The rear castors of a sweeping robot are shorter than the space under its base plate, and this piece fills the gap. The plate's underside is 127 mm above the floor and the castor's top plate, 58 x 48 mm, is at 67 mm; the castor has four M6 holes, 46 mm across by 34 mm along the machine. The base plate has the same pattern 6 mm further forward, with M6 screws that come down from above and reach up to 12 mm below it. Expect 300 N downward, and 160 N rearward at the wheel's axle, 25 mm above the floor, when the castor meets an edge. The yearly need is 400.

The gap is 127 − 67 = 60 mm, so a 60 mm square bar sawn to 60 mm fills it with very little machining. A hollow bracket would be lighter than this 0.58 kg block, but would need bending or welding.

The material is 6061-T6, anodised. The rearward push acts 102 mm below the base plate and makes 16 N m. Across hole rows 34 mm apart that is 480 N a row, or 240 N a screw, which an M6 thread in aluminium takes easily.

Each end has four blind M6 holes, tapped 14 mm deep and drilled to 18 mm, so the upper screws never touch bottom. The block's centre lies 3 mm ahead of the castor's, midway between the two patterns. That leaves 7 mm of metal outside the outermost holes at front and rear.

The model, in CadQuery:

```python
"""Castor riser. The origin is the middle of the castor's top plate, 67 mm above the floor; z points up and y rearward."""

import math
import cadquery as cq


def tan(angle):
    return math.tan(math.radians(angle))


UP = (0, 0, 1)
DOWN = (0, 0, -1)
LEFT = (1, 0, 0)
PITCH = {3: 0.5, 4: 0.7, 5: 0.8, 6: 1, 8: 1.25, 20: 1.5, 25: 1.5}
TAP_DEPTH = 14
DRILL_DEPTH = 18
BASE_Z = 135
BASE_T = 8
UNDER_Z = BASE_Z - BASE_T
REAR_CASTOR = dict(d=50, w=20, h=67, nose=14, trail=22, plate=(58, 48), bolts=(46, 34))
RISER = UNDER_Z - REAR_CASTOR["h"]
RISER_STAGGER = 6  # the castor's screws lie that far behind those that come down through the base plate


def tap_blind(d):
    """The space of a blind tapped hole that runs down from the origin."""
    r = (d - PITCH[d]) / 2
    return (
        cq.Workplane("XZ")
        .polyline([
            (0, 0),
            (d / 2, 0),
            (d / 2, -TAP_DEPTH),
            (r, -TAP_DEPTH),
            (r, -DRILL_DEPTH),
            (0, -DRILL_DEPTH - r * tan(31)),
        ])
        .close()
        .revolve(360, (0, 0), (0, 1))
        .val()
    )


riser = (
    cq.Workplane("XY", origin=(0, -RISER_STAGGER / 2, 0))
    .box(RISER, RISER, RISER, centered=(True, True, False))
)

hole = tap_blind(6)
for ahead, z, way in ((RISER_STAGGER, RISER, UP), (0, 0, DOWN)):
    holes = (
        cq.Workplane(cq.Plane((0, -ahead, z), LEFT, way))
        .rarray(*REAR_CASTOR["bolts"], 2, 2)
        .eachpoint(lambda loc: hole.moved(loc), useLocalCoordinates=True)
    )
    riser = riser.cut(holes)

result = riser
```
